- First reduction in a toy's wheel drive: one turn of the motor moves the gear by one tooth.
- Datum: the gear's axis; heights run up along the motor's shaft, which crosses it at 90 degrees, 5.1 mm away.
- Gear: nylon, 24 teeth of module 0.3, 20 degree pressure angle, 2.0 mm wide, 7.8 mm over the tips. Its teeth slant 5.7 degrees, right-handed, and are thinned by 0.05 mm.
- Motor: shaft 0.8 mm, ending at −0.6; a knurl of 0.86 mm covers −0.2 to 2.8. The bush ends at 4.9.
- Room: a 4.1 mm bore, with a floor at −3.2.
- Up to 10,500 rpm, greased. A child pushing the toy puts 0.9 N along the shaft.
- The centres may come out 0.1 mm short.
- 400,000 a year.

The gear fixes a single-start, right-handed thread of module 0.3 on a 3.0 mm pitch diameter. Acetal runs well against nylon, and injection moulding gives the thread and the blind bore in one shot: the mould splits along the axis and a slide carries the core pin.

Five turns make 4.7 mm of thread. The gear's tips cross the thread over 4.2 mm, so the mesh is covered.

The thread is thinned by 0.05 mm, which with the gear's share makes 0.1 mm of backlash. Centres 0.1 mm short use up 2 x 0.1 x tan 20° = 0.07 mm of it. The root is cut 0.42 mm deep for the same reason.

The 0.78 mm bore is pressed over the knurl until the shaft meets its floor. This sets the height without a gauge: 0.5 mm below the bush, and 0.8 mm above the floor of the bore, where the gate's stub has room. A plain 2.4 mm hub, 2 mm long, lengthens the grip.

CAD program (FreeCAD, mm):

```python
"""Worm. Single start, right-handed; z = 0 is the middle of the thread."""

import FreeCAD as App
import Part
from FreeCAD import Vector
from math import cos, pi, radians, sin, tan

WHEEL_D = 14.0
MODULE = 0.3
PRESSURE = 20
WORM_BACKLASH, WORM_DEDENDUM = 0.1, 1.4  # the worm runs free with its centres 0.1 short, as moulding and a damp wheel may leave them
WORM_D = 3.0
MOTOR_SHAFT = 0.8
MOTOR_E = 6.0
MOTOR_Z = 12.4
WORM_TURNS, WORM_HUB_D, WORM_HUB_L, WORM_TIGHT = 5, 2.4, 2.0, 0.02
AXLE_Z = WHEEL_D / 2
LEAD = pi * MODULE


def post(x, y, z0, z1, d, draft=0.0):
    """A round boss or core pin along z: d at z0, growing by its draft toward z1."""
    base, axis, length = Vector(x, y, z0), Vector(0, 0, z1 - z0), abs(z1 - z0)
    if not draft:
        return Part.makeCylinder(d / 2, length, base, axis)
    return Part.makeCone(d / 2, d / 2 + length * tan(radians(draft)), length, base, axis)


def worm_bore():
    """A blind seat with a lead-in; the motor's shaft stops on its floor, which leaves the worm 0.5 clear of the bush."""
    top, d = WORM_TURNS * LEAD / 2 + WORM_HUB_L, MOTOR_SHAFT - WORM_TIGHT
    return post(0, 0, MOTOR_Z - MOTOR_E - AXLE_Z, top - 0.2, d).fuse(post(0, 0, top - 0.2, top, d, 45))


r, angle = WORM_D / 2, radians(PRESSURE)
tip, root, length = r + MODULE, r - WORM_DEDENDUM * MODULE, WORM_TURNS * LEAD
half = lambda q: 2 * pi * (LEAD / 4 - WORM_BACKLASH / 4 - (q - r) * tan(angle)) / LEAD
at = lambda q, a: Vector(q * cos(a), q * sin(a), 0)
crest = Part.Arc(at(tip, -half(tip)), Vector(tip, 0, 0), at(tip, half(tip))).toShape()
valley = Part.Arc(at(root, half(root)), Vector(-root, 0, 0), at(root, -half(root))).toShape()
flanks = []
for way in (1, -1):
    flank = Part.BSplineCurve()
    flank.interpolate([at(q, way * half(q)) for q in (root + (tip - root) * k / 6 for k in range(7))])
    flanks.append(flank.toShape())
section = Part.Wire([crest, flanks[0], valley, flanks[1]])

# one turn: the section rises along z and follows the helix round
sweep = Part.BRepOffsetAPI.MakePipeShell(Part.Wire(Part.makeLine(Vector(0, 0, 0), Vector(0, 0, LEAD))))
sweep.setAuxiliarySpine(Part.makeHelix(LEAD, LEAD, 1), True, 0)
sweep.add(section)
sweep.build()
sweep.makeSolid()
turn = sweep.shape()

turns = [turn.translated(Vector(0, 0, k * LEAD - length / 2)) for k in range(WORM_TURNS)]
hub = post(0, 0, length / 2, length / 2 + WORM_HUB_L, WORM_HUB_D)
worm = turns[0].multiFuse(turns[1:] + [hub])
worm = worm.cut(worm_bore())

result = worm
Part.show(result)
```
